We need the lower cross rail for the end frames of a wooden bed, 8,000 a year. It ties two posts together and holds the feet of nine spindles; a crest rail above holds their tops. It carries no mattress.

Datum: middle of the rail's length, on its underside.
- The posts' flat faces stand 858 mm apart.
- At each post, 10 x 40 dowels, half in each piece, at heights 16 and 42.
- Also at each post, a 7 mm connector screw at height 67, reaching 38 mm into the rail.
- The spindles stand on a level line at height 94, at 88.5 mm pitch about the middle. Their pins are 11.9 mm thick and 15 long.

Worst load: 500 N pushed outward at mid-length. The frame must also stay square when the bed is rocked. Heated room, seasonal shrinkage.

A straight pine board does this: 858 x 94 x 22 mm, sawn from moulded stock with 3 mm eased edges. Pushed outward at the middle, it sees 107 Nm. With the centre socket taken out, the section is 7,300 mm³, which gives about 15 MPa.

The sockets are 12 mm wide and 16 deep, so a pin has room for glue and its shoulder seats on the rail. That leaves 5 mm of wood on each side of the socket.

At the ends, two glued dowels set the height and stop the rail twisting, while the screw draws the end grain tight. With the dowels low and the screw high, rocking either way pulls on a fastening well away from the edge that it pivots on. The screw's pilot is 5 mm wide and 39 deep, so the thread cuts its own way and doesn't bottom.

The model, in OpenSCAD:

```openscad
// End rail.

$fn = 96;

POST = 82;
POST_Y = 470;
THICK = 22;
EDGE = 3;
END_L = 2 * POST_Y - POST;
END_H = 94;
END_SCREW = 67;
END_DOWELS = [16, 42];
SPINDLES = 9;
SPINDLE_PITCH = 88.5;
SOCKET_D = 12;
SOCKET_DEPTH = 16;
SPINDLE_X = [for (n = [0 : SPINDLES - 1]) (n - (SPINDLES - 1) / 2) * SPINDLE_PITCH];
LONG_SCREW = 120;
PILOT_D = 5;
DOWEL_D = 10;
DOWEL_L = 40;
// a blind hole is so much deeper than what goes into it
SPARE = 1;
DOWEL_SPARE = 0.5;
DOWEL_DEPTH = DOWEL_L / 2 + DOWEL_SPARE;
LONG_PILOT = LONG_SCREW - POST + SPARE;

eps = 0.01;

// Blind hole, down from the origin.
module bore(d, depth) {
    translate([0, 0, -depth])
        cylinder(d = d, h = depth + eps);
}

// Planed stock with eased edges, along x.
module board(length, width, height, edge = EDGE) {
    rotate([90, 0, 90])
        linear_extrude(height = length, center = true)
            offset(r = edge)
                square([width - 2 * edge, height - 2 * edge], center = true);
}

difference() {
    translate([0, 0, END_H / 2])
        board(END_L, THICK, END_H);

    for (end = [-1, 1]) {
        for (z = END_DOWELS)
            translate([end * END_L / 2, 0, z])
                rotate([0, end * 90, 0])
                    bore(DOWEL_D, DOWEL_DEPTH);
        translate([end * END_L / 2, 0, END_SCREW])
            rotate([0, end * 90, 0])
                bore(PILOT_D, LONG_PILOT);
    }

    for (x = SPINDLE_X)
        translate([x, 0, END_H])
            bore(SOCKET_D, SOCKET_DEPTH);
}
```
